Design the orange emblem on a toy robot's chest, 100,000 a year. Heights are from the ground, depths from the floor of its recess in the white torso. The recess is a shield about 57 mm wide at height 204, with its top at 212.3 and a narrow tail down to 153.3. Its floor is 1.8 mm thick, with 2.5 mm holes on the centre line at height 184 and 19.5 mm to each side at 207, and a 9 mm lamp hole at 199. A 2 mm wide rib of the torso stands on the centre line up to height 178.4 and must show through the tail, about 11 mm above the floor at its top. A triangular lens, point down, lies between heights 189 and 205, at most 33 mm wide. It stands on the floor, its shoulder is 11.4 mm up, and the emblem must hold it there. A child may pull at the emblem with 70 N.

The emblem has to cover the lamp, trap the lens and stay on for good, so I mould it in orange ABS as a hollow faceted shell and stake it from inside the torso. No screw shows.

The wall is 1.5 mm, and the facets are blended inside with 0.75 mm radii. The front stands 13 mm above the recess floor, which puts its inner face at 11.5 mm, just over the lens's shoulder. The window is smaller than that shoulder, so the lens can't come out forwards.

Three 2.4 mm studs pass through the 2.5 mm holes. Each has a thicker shank that stops on the recess floor, and its end is melted to a 4 mm head behind the wall. If the studs share 70 N evenly, they carry 70 / (3 x 4.5 mm²) = 5 MPa. A pull at the tail's tip falls mostly on the lowest stud, at an estimated 30 MPa, so that is to be tested.

A slit a little over 2 mm wide lets the torso's rib through. It runs out at the tail's cut-off tip, so the plate drops straight over the rib.

The part in FreeCAD (millimetres):

```python
"""Chest plate."""

import math

import FreeCAD as App
import Part
from FreeCAD import Vector

WALL = 1.8
THIN = 1.5  # wall of small mouldings
COVE = 0.75  # radius of an inside corner between walls
RIB_DRAFT = 0.6
SHUT_OFF = 3  # lean of a notch's edges, beyond which the mould's halves shut on each other
STUD_D, STUD_HEAD = 2.4, (4, 1)  # heat-staked studs
BREAST_RIB = [(-20, 145), (-29.2, 145), (-30, 156), (-33.3, 178), (-20, 178.4)]  # (y, z)
BREAST_RIB_W = 2
PLATE_Y = -22  # floor of its seat
SHIELD = [(22.6, -25.6, 212.2), (28.3, -26.6, 203.7), (10.2, -29.4, 183.4)], [(19.4, -31.4, 209.2), (22.6, -32.6, 204.2), (17.6, -35, 206), (4.4, -35, 186.6)]
STEM = [(11, -29.6, 188), (5.6, -27, 155.6), (3, -27, 153.4)], [(5.6, -33.9, 188), (3.4, -29.4, 156)]
LENS, LENS_Y = [(16.3, 205), (0, 189.4)], -35
PLATE_STUDS = [(-19.5, 207), (19.5, 207), (0, 184)]


def tan(degrees):
    return math.tan(math.radians(degrees))


def both_sides(half):
    """A symmetric outline from the points of its +u half."""
    return [*half, *((-p[0], *p[1:]) for p in reversed(half) if p[0])]


def box(u0, u1, v0, v1):
    return [(u0, v0), (u1, v0), (u1, v1), (u0, v1)]


def plate_frame(u, v, h):
    return Vector(u, PLATE_Y + h, v)


def polygon(corners):
    return Part.Face(Part.makePolygon([*corners, corners[0]]))


def faceted(outlines):
    """The solid inside flat faces."""
    return Part.Solid(Part.Shell([polygon(corners) for corners in outlines]))


def contour(points, h, inset=0):
    """The corners of the closed outline through points (u, v), drawn in by inset."""
    spots = [Vector(u, v, 0) for u, v in points]
    ring = list(zip(spots[-1:] + spots[:-1], spots, spots[1:] + spots[:1]))
    turn = math.copysign(1, sum(p.cross(b).z for _, p, b in ring))
    corners = []
    for a, p, b in ring:
        into, out = (p - a).normalize(), (b - p).normalize()
        mitre = Vector(-into.y - out.y, into.x + out.x, 0) * (turn / (1 + into.dot(out)))
        q = p + mitre * inset
        corners.append(plate_frame(q.x, q.y, h))
    return corners


def pad(points, profile):
    """An outline raised through the steps (h, inset) of a profile."""
    rings = [contour(points, h, inset) for h, inset in profile]
    outlines = [rings[0], rings[-1]]
    for low, high in zip(rings, rings[1:]):
        outlines += [[low[k - 1], low[k], high[k], high[k - 1]] for k in range(len(low))]
    return faceted(outlines)


def prism(points, root, tip, grow=0, draft=RIB_DRAFT):
    """An outline that has its size at the root and narrows toward the tip."""
    return pad(points, [(root, -grow), (tip, abs(tip - root) * tan(draft) - grow)])


def triples(items):
    for i in range(len(items)):
        for j in range(i + 1, len(items)):
            for k in range(j + 1, len(items)):
                yield items[i], items[j], items[k]


def around(points, way):
    """The points in their order round an axis along way."""
    centre = sum(points, Vector()) * (1 / len(points))
    u = (points[0] - centre).normalize()
    v = way.cross(u)
    return sorted(points, key=lambda p: math.atan2((p - centre).dot(v), (p - centre).dot(u)))


def hull(points, inset=0):
    """The facets (normal, corners) round the points, moved in by inset."""
    points, planes = [Vector(*p) for p in points], []
    for a, b, c in triples(points):
        normal = (b - a).cross(c - a)
        if normal.Length <= 1e-6:
            continue
        normal.normalize()
        for way in (normal, normal * -1):
            if all((p - a).dot(way) < 1e-6 for p in points) and all((way - other).Length > 1e-5 for other, _ in planes):
                planes.append((way, a.dot(way) - inset))
    corners = []
    for (n0, d0), (n1, d1), (n2, d2) in triples(planes):
        det = n0.dot(n1.cross(n2))
        if abs(det) < 1e-8:
            continue
        p = (n1.cross(n2) * d0 + n2.cross(n0) * d1 + n0.cross(n1) * d2) * (1 / det)
        if all(p.dot(n) < d + 1e-7 for n, d in planes) and all((p - q).Length > 1e-6 for q in corners):
            corners.append(p)
    facets = []
    for way, d in planes:
        rim = [p for p in corners if abs(p.dot(way) - d) < 1e-6]
        if len(rim) > 2:
            facets.append((way, around(rim, way)))
    return facets


def ball_corner(corner, ways, r):
    """The part of a ball round a corner that joins the facets with normals ways."""
    axis = sum(ways, Vector()).normalize()
    base = around([corner + way * (2 * r / way.dot(axis)) for way in ways], axis)
    cone = faceted([base, *([corner, base[k - 1], base[k]] for k in range(len(base)))])
    ball = Part.makeSphere(r)
    ball.Placement = App.Placement(corner, App.Rotation(Vector(-1, 0, 0), axis))
    return ball.Faces[0].common(cone).Faces


def rounded(facets, r):
    """The solid within distance r of the facets' solid."""
    faces = [polygon([p + way * r for p in corners]) for way, corners in facets]
    for i, (way, corners) in enumerate(facets):
        for other, others in facets[i + 1:]:
            shared = [p for p in corners if p in others]
            if len(shared) == 2:
                a, b = shared
                line = Part.makeLine(a + way * r, b + way * r)
                faces.append(line.revolve(a, way.cross(other), math.degrees(way.getAngle(other))))
    spots = []
    for _, corners in facets:
        spots += [p for p in corners if p not in spots]
    for spot in spots:
        faces += ball_corner(spot, [way for way, corners in facets if spot in corners], r)
    surface = Part.Compound(faces)
    surface.sewShape()
    return Part.Solid(surface.Shells[0])


def plate_form(inset=0):
    parts = []
    for rim, crown in (SHIELD, STEM):
        foot = [tuple(p) for p in contour(both_sides([(x, z) for x, _, z in rim]), 3, -0.13)]
        facets = hull([*both_sides([*rim, *crown]), *foot], inset + COVE * bool(inset))
        parts.append(rounded(facets, COVE) if inset else faceted([corners for _, corners in facets]))  # the facets are blended inside
    top = PLATE_Y + 0.5 * bool(inset)
    front = Part.makeBox(400, 200, 400, Vector(-200, top - 200, 0))
    return parts[0].fuse(parts[1]).common(front)


def stud_post(at):
    """The drafted post under a stud, run on past the seat."""
    root, end = -14, 1
    r = (STUD_D + 0.5) / 2
    return Part.makeCone(r - root * tan(RIB_DRAFT), r - end * tan(RIB_DRAFT), end - root, plate_frame(*at, root), Vector(0, 1, 0))


def stud(at):
    """A stud through the wall behind the plate, after its end is melted to a head."""
    d, high = STUD_HEAD
    shank = Part.makeCone((STUD_D + 0.05) / 2, STUD_D / 2, WALL, plate_frame(*at, 0), Vector(0, 1, 0))
    head = Part.makeCone(d / 2, (d - 1) / 2, high, plate_frame(*at, WALL), Vector(0, 1, 0))
    return shank.fuse(head)


skin, room = plate_form(), plate_form(THIN)
for at in PLATE_STUDS:
    room = room.cut(stud_post(at))
piece = skin.cut(room)
for at in PLATE_STUDS:
    piece = piece.fuse(stud(at))

face = LENS_Y - PLATE_Y
window = pad(both_sides(LENS), [(face - 3, -0.1), (face + 0.1, 0), (face + 0.9, 1.7), (face + THIN + 0.3, 1.75)])
slit = prism(box(-BREAST_RIB_W / 2, BREAST_RIB_W / 2, 150, BREAST_RIB[-1][1]), 0.4, -16, 0.28)
tip = prism(box(-6, 6, 150, STEM[0][-1][2] - 0.05), 0, -8, draft=-SHUT_OFF)  # the tip leans across the slit
for tool in (slit, window, tip):
    piece = piece.cut(tool)

result = piece.removeSplitter()
Part.show(result)
```
